Each of a quadcopter's four arms carries a motor 110 mm from the craft's centre, on a line 40 degrees from the crosswise x axis. Its root is clamped between two plates, whose edge crosses that line 30 mm out, and meets the neighbouring roots along both centre lines. In the craft's x and y, M3 screws pass at (4, 13), (10, 10) and (15.25, 15.25) mm. The motor is 28 mm across, with M3 screws on a 16 or 19 mm circle at 45 degrees to the arm and a shaft clip needing 8 mm, and pulls up with 12 N. Crashes are frequent, and the part must be light, must not conduct and must pass radio. We need 1,600 a year, half of them for each hand.

One flat shape turned over serves both hands, so the screw holes have a 0.3 mm lead-in on both faces. It is routed from 4 mm glass-epoxy laminate (G10), which insulates and passes radio, with the warp along the shank. Glass blunts steel cutters and its dust irritates, so the cutters are carbide and the dust is drawn off.

The shank is 12 mm wide. Where the root flare ends, 68 mm from the motor, thrust gives 12 x 68 / (12 x 4²/6) = 25.5 MPa. Phenolic laminate is lighter and would carry that, but at about 100 MPa the arm would break under 47 N, so a hard crash would snap it. With frequent crashes that is too weak. Glass-epoxy bears about 340 MPa, so the arm breaks under 340 x 32 / 68 = 160 N, 3.4 times as much, for about a third more weight. The hardest crashes may still snap it.

The root is a wedge with straight edges on both centre lines, so neighbouring arms set each other's angle. Four radial slots take either screw circle, round an 8 mm hole. Two horns reach 16.8 mm past the motor axis, 2.8 mm beyond the motor, and meet obstacles before it does.

The model, in build123d:

```python
"""Arm. One shape for all four arms; it is turned over for the other hand."""

import math
from build123d import *

ARM_T = 4  # glass-epoxy laminate (G10), its warp along x
M3_CLEAR = 3.2
LEAD_IN = 0.3
WHEELBASE, ARM_ANGLE = 220, 40
MOTOR_R = WHEELBASE / 2
SHANK_W = 12
MOTOR_HOLE_D = 8
MOTOR_BOLTS = (16, 19)  # M3 on 16 x 19, the mount of 22xx and 23xx motors
MOTOR_SLOT_ANGLE = 45
PAD = [(-19.5, SHANK_W / 2, 28), (-6, 12.3, 6), (0, 8.7, 5), (9, 14, 13), (19, 8.5, 1.5), (10.3, 5.5, 7.5)]  # one side, from the motor's axis
FLARE_X, FLARE_R = 35.5, 20
ROOT_LOBE = [(11, 26.5, 3), (11, 17, 3), (0, 17, 2)]  # in the craft's x and y
ROOT_GAP, ROOT_R = 0.1, 1  # between butting roots
HEEL_X, HEEL_R = 16, 4  # where the root leaves its neighbour on the same side
STACK_LARGE, STACK_SMALL = 30.5, 20  # the two standard M3 board patterns
OUTER_SCREW = (STACK_LARGE / 2, STACK_LARGE / 2)  # large boards stand on their own M3 x 25 screws, run through the upper plate's nuts in place of the arm screws
STACK_HOLE = (STACK_SMALL / 2, STACK_SMALL / 2)  # passes all three layers, and takes the 3.1 pins of the assembly jig
INNER_SCREW = (4, 13)  # leaves a lane across the top of the upper plate for a 20 mm battery strap


def along(rows):
    """Rows mirrored from +y to -y, in the order that continues an outline."""
    return [(x, -y, r) for x, y, r in reversed(rows)]


def on_arm(x, y):
    """A point of the craft in the arm's own axes."""
    a = math.radians(ARM_ANGLE)
    return x * math.cos(a) + y * math.sin(a), y * math.cos(a) - x * math.sin(a)


def outline(rows):
    """A face with straight sides between the rows, each corner rounded by its radius."""
    with BuildSketch(mode=Mode.PRIVATE) as sketch:
        with BuildLine():
            FilletPolyline([(x, y) for x, y, _ in rows], radius=[r for _, _, r in rows], close=True)
        make_face()
    return sketch.sketch


def screw_holes(points, thickness):
    """M3 clearance holes through the plate that is being built, led in from both faces."""
    for z, way in ((thickness, 1), (0, -1)):
        with Locations(*[Plane((x, y, z), z_dir=(0, 0, way)) for x, y in points]):
            CounterSinkHole(M3_CLEAR / 2, M3_CLEAR / 2 + LEAD_IN, thickness, 90)


pad = [(MOTOR_R + x, y, r) for x, y, r in reversed(PAD)]
butt = ROOT_GAP / 2
heel_y = (HEEL_X * math.sin(math.radians(ARM_ANGLE)) - SHANK_W / 2) / math.cos(math.radians(ARM_ANGLE))
root = [(*on_arm(max(x, butt), y), r) for x, y, r in [*ROOT_LOBE, (butt, butt, ROOT_R), (HEEL_X, butt, ROOT_R), (HEEL_X, heel_y, HEEL_R)]]
with BuildPart() as arm:
    with BuildSketch():
        add(outline([*root, *along(pad), *pad, (FLARE_X, SHANK_W / 2, FLARE_R)]))
        with Locations((MOTOR_R, 0)):
            Circle(MOTOR_HOLE_D / 2, mode=Mode.SUBTRACT)
            with PolarLocations(sum(MOTOR_BOLTS) / 4, 4, MOTOR_SLOT_ANGLE):
                SlotCenterToCenter((MOTOR_BOLTS[1] - MOTOR_BOLTS[0]) / 2, M3_CLEAR, mode=Mode.SUBTRACT)
    extrude(amount=ARM_T)
    screw_holes([on_arm(*p) for p in (INNER_SCREW, STACK_HOLE, OUTER_SCREW)], ARM_T)

result = arm.part
```
